Fitters reach the tilt drive of a welding positioner from behind, so the opening there needs a cover that one person can take off.

The frame offers two upright steel strips, at 305 to 355 mm each side of the middle. Each has three M6 threads, 337 mm from the middle, at 170, 345 and 520 mm above the floor. The screws are plain hex screws M6 x 10 without washers. Below, the legs end at 129.5 mm; above, the underside of a fixed lid is at 717.3 mm. The frame is a weldment, so expect the threads to stray by up to 1 mm.

The cover carries no load but keeps hands and grinding dust off the gearbox. Indoors; 200 a year.

Nothing loads this cover, so thin cold-rolled sheet is enough. I take 2.66 mm DC01, laser cut and left flat: it needs no folds to stay straight between the strips, and at 0.71 x 0.584 x 0.00266 x 7,850 = 8.7 kg one person can lift it off.

It is 710 mm wide, flush with the outer edges of both strips, and 584 mm high. That leaves 2 mm to the legs and 2 mm to the lid, so it drops into place on a frame that is slightly out. The corners have a 3 mm radius for the hands.

The six holes are 8 mm for M6 screws. That takes up the 1 mm by which the threads may stray, and a 10 mm hex head still bears all round when centred. A larger hole would need washers.

The model, in FreeCAD:

```python
"""Back panel, drawn lying flat: x across from the middle of the machine, y up from the floor, z through the sheet to the rear."""

import FreeCAD as App
import Part
from FreeCAD import Vector

CLEAR = {3: 3.4, 4: 4.5, 5: 5.5, 6: 6.6, 8: 9, 10: 11, 12: 13.5}
PIVOT_Z = 648
INSIDE = 305  # middle of the machine to each wall
PAD_T = 9.53
TUBE_W = 50
TUBE_H = 120
DECK = PAD_T + TUBE_H
OUTSIDE = INSIDE + TUBE_W
EAR_R = 63
WALL_TOP = PIVOT_Z + EAR_R
STRIP_T = 6.35
BACK_T, BACK_SCREW_Y, BACK_SCREW_Z = 2.66, 337, (170, 345, 520)


def holes(d, places):
    return [Part.makeCylinder(d / 2, BACK_T + 2, Vector(x, y, -1)) for x, y in places]


panel = Part.makeBox(2 * OUTSIDE, WALL_TOP + STRIP_T - DECK - 4, BACK_T, Vector(-OUTSIDE, DECK + 2, 0))
panel = panel.makeFillet(3, [e for e in panel.Edges if e.BoundBox.ZLength > BACK_T / 2])
panel = panel.cut(holes(CLEAR[6] + 1.4, [(s * BACK_SCREW_Y, z) for s in (-1, 1) for z in BACK_SCREW_Z]))

result = panel
Part.show(result)
```
